Each of a jumping robot's three legs is a hollow rubber half ellipsoid, open below, that is filled with air through its top. The top needs a stiff core inside the rubber to hold the air fitting.

- Datum: the leg's axis at its open rim, z up.
- The leg is 52 mm across and 48 high outside; its air room is 46 across and 45 high. A round boss, 21 across, tops it at z 51.
- The air fitting has an M5 stud 5 mm long and a 13 mm hexagon, and seals on a flat gasket of 9 mm outside diameter at z 51.
- Air pressure is 0.5 bar.
- In a bad landing 230 N acts at 60 degrees to the axis, 19 mm out and at z 30. The lower half of the leg must stay soft.
- Rubber is cast over the part and must hold to it.
- 15 are needed a year.

A fitting can't be screwed into rubber, so this core takes a brass M5 insert, and the leg's wall goes soft below it. Fifteen a year suit nylon powder printing in PA12. A thin epoxy coat seals the pores and primes the surface for the rubber.

The shell follows the air room's roof and steps from 2 mm to 1.5 and 1 mm thick. It ends about 26 mm above the rim, so the landing load meets its thin edge and the rubber below can fold.

The boss inside the rubber is 18 mm across, which leaves 1.5 mm of cover. Only a round land of 12.6 mm comes up to z 51: the 9 mm gasket seals on hard nylon, past the insert's knurl. The insert's seat is 6 mm wide and 5.6 mm deep, with 0.6 mm of room for melt, and a 4 mm hole carries the air on.

The part in build123d (millimetres):

```python
"""Leg crown. The rigid top of a leg, with the boss for its fitting."""

from functools import cache
from math import cos, radians, tan
from build123d import *

DOME_H = 51
LEG_R = 26
LEG_H = 48
BOSS_D = 21
ARM_H = 9
LEG_WALL = 3
LEG_BANDS, BAND_SLOPE = ((2.0, 31), (1.5, 24), (1.0, 17)), 25  # a leg's crown: thickness, and where its edge aims on the axis
BOSS_COVER = 1.5
LEG_HEX = 13
INSERT_L = 5
INSERT_WALL = 0.5
INSERT_RELIEF = 0.6
DUCT_D = 3
STUD_D = 5
UP = (Align.CENTER, Align.CENTER, Align.MIN)


def rod(start, way, d, length, mode=Mode.ADD):
    with Locations(Plane(start, z_dir=way)):
        Cylinder(d / 2, length, align=UP, mode=mode)


def port(mouth, way, d, depth, lead=0.4):
    """A hole with a lead-in."""
    rod(mouth, way, d, depth, Mode.SUBTRACT)
    with Locations(Plane(mouth, z_dir=way)):
        Cone(d / 2 + lead, d / 2, lead, align=UP, mode=Mode.SUBTRACT)


def insert_seat(mouth, way, thread):
    """A heat-set insert gets room for the melt under it."""
    port(mouth, way, thread + 2 * INSERT_WALL, INSERT_L + INSERT_RELIEF, 0.3)


def ellipsoid_section(radius, height, edge=0):
    """Half section of a half ellipsoid; an edge cuts it off square to the wall."""
    with BuildSketch(Plane.XZ) as section:
        with BuildLine():
            Bezier((radius, 0), (radius, height), (0, height), weights=[1, cos(radians(45)), 1])  # a true quarter ellipse
            Polyline((0, height), (0, 0), (radius, 0))
        make_face()
        if edge:
            Polygon((0, 0), (LEG_R, 0), (LEG_R, edge + LEG_R * tan(radians(BAND_SLOPE))), (0, edge), align=None, mode=Mode.SUBTRACT)
    return section.sketch


def leg_section(inset, edge=0):
    """Half section of what lies so far inside a leg's outer face."""
    return ellipsoid_section(LEG_R - inset, LEG_H - inset, edge)


@cache
def leg_zone():
    """Where a leg's wall is rigid."""
    with BuildPart() as zone:
        for thickness, edge in LEG_BANDS:
            revolve(leg_section(LEG_WALL - thickness, edge), Axis.Z)
        rod((0, 0, DOME_H - BOSS_COVER), (0, 0, -1), BOSS_D - 2 * BOSS_COVER, ARM_H + 1)
        rod((0, 0, DOME_H - BOSS_COVER), (0, 0, 1), LEG_HEX - 0.4, 2 * BOSS_COVER)
    return zone.part


zone = leg_zone()
with BuildPart() as crown:
    add(zone)
    split(bisect_by=Plane.XY.offset(DOME_H), keep=Keep.BOTTOM)
    revolve(leg_section(LEG_WALL), Axis.Z, mode=Mode.SUBTRACT)
    insert_seat((0, 0, DOME_H), (0, 0, -1), STUD_D)
    rod((0, 0, DOME_H), (0, 0, -1), DUCT_D + 1, ARM_H, Mode.SUBTRACT)

result = crown.part
```
